One sheet of the wound stack in a ten-pole servo motor. The stack is 60 mm long and 2.4 million sheets are needed a year. Sizes are from the motor axis.

- Field: up to 250 Hz, 0.82 mWb per pole
- Rotor: 70.8 mm across, with a running gap of 0.6 mm
- Housing: aluminium, bore 120 JS7, shrunk on; when hot it outgrows the stack by 0.07 mm and must still grip
- Twelve coils, one every 30° from 0°, wound in place by needle with 1.3 mm wire; they lie between radii 40.3 and 51.7 mm, each side 3.6 to 6.7 mm thick
- End insulators: four pegs of 2.3 mm on a 111 mm circle, at 0°, 90°, 180° and 270°
- Locating pin: 4 mm, at 90°, ending 58.2 mm from the axis
- Peak torque 21.48 N m
- The sheets must hold together as one block before winding

At 250 Hz, 0.5 mm M400-50A is thin enough, and 120 sheets make the 60 mm. Millions a year justify a progressive die.

The bore is 72 mm, for the 0.6 mm gap. The outside is 120.10 to 120.21 mm: at least 0.08 mm tight in the housing, so 0.01 mm remains when it is hot.

Each of the twelve teeth is 11 mm wide and carries at most 0.82 mWb / (11 × 60 mm²) = 1.24 T from the magnets. The yoke behind the slots is 5.7 mm; half that flux gives 1.2 T. Slot mouths of 3 mm let the needle in.

Four 2.5 mm holes take the pegs. A notch 4.2 mm wide, with its floor 58 mm from the axis, clears the pin. Six round notches about 1 mm deep keep the weld seams below the rim. All of these lie behind teeth, where the yoke is deeper than behind the slots.

CAD program (CadQuery, mm):

```python
"""Stator lamination."""

import math
import cadquery as cq


def polar(radius, angle):
    return radius * math.cos(math.radians(angle)), radius * math.sin(math.radians(angle))


def turned(point, angle):
    c, s = polar(1, angle)
    return point[0] * c - point[1] * s, point[0] * s + point[1] * c


STATOR_D, STATOR_BORE, STATOR_SHRINK = 120, 72, 0.1  # the least oversize of a sheet: the housing outgrows the stack at full load, and must still grip it
SHEET_T = 0.5
TEETH, TOOTH_W, TOOTH_NECK, TOOTH_ROOT = 12, 11, 38.5, 52.5
SLOT_MOUTH, SLOT_LIP, SLOT_R = 3, 1.3, 0.75
PEG_PCD = 111
PEG_HOLE = 2.5
WELD_NOTCHES, WELD_NOTCH_D = 6, 3
PIN_NOTCH = (4.2, 2)


def slot_corners():
    """The slot that lies along x, between two teeth, from its mouth round its floor."""
    half = 180 / TEETH
    mouth = STATOR_BORE / 2
    side = [(mouth - 2, -SLOT_MOUTH / 2), (mouth + SLOT_LIP, -SLOT_MOUTH / 2),
            turned((TOOTH_NECK, TOOTH_W / 2), -half), turned((TOOTH_ROOT, TOOTH_W / 2), -half)]
    return [*side, (TOOTH_ROOT / math.cos(math.radians(half)), 0), *[(x, -y) for x, y in side[::-1]]]


PEGS = [polar(PEG_PCD / 2, 90 * k) for k in range(4)]
WELD_PLACES = [polar(STATOR_D / 2 + WELD_NOTCH_D / 6, 360 / WELD_NOTCHES * k) for k in range(WELD_NOTCHES)]

# only the corners of the slot's floor are rounded
slot = (
    cq.Workplane("XY")
    .polyline(slot_corners()).close()
    .extrude(SHEET_T)
    .edges("|Z").filter(lambda e: e.Center().x > TOOTH_ROOT - 1)
    .fillet(SLOT_R)
)

pin_notch = (
    cq.Workplane("XY", origin=(0, STATOR_D / 2, 0))
    .rect(PIN_NOTCH[0], 2 * PIN_NOTCH[1])
    .extrude(SHEET_T)
    .edges("|Z").fillet(0.25)
)

lamination = (
    cq.Workplane("XY")
    .circle((STATOR_D + STATOR_SHRINK) / 2)
    .circle(STATOR_BORE / 2)
    .extrude(SHEET_T)
)
for k in range(TEETH):
    lamination = lamination.cut(slot.rotate((0, 0, 0), (0, 0, 1), (k + 0.5) * 360 / TEETH))

pegs = cq.Workplane("XY").pushPoints(PEGS).circle(PEG_HOLE / 2).extrude(SHEET_T)
welds = cq.Workplane("XY").pushPoints(WELD_PLACES).circle(WELD_NOTCH_D / 2).extrude(SHEET_T)

result = lamination.cut(pegs).cut(welds).cut(pin_notch)
```
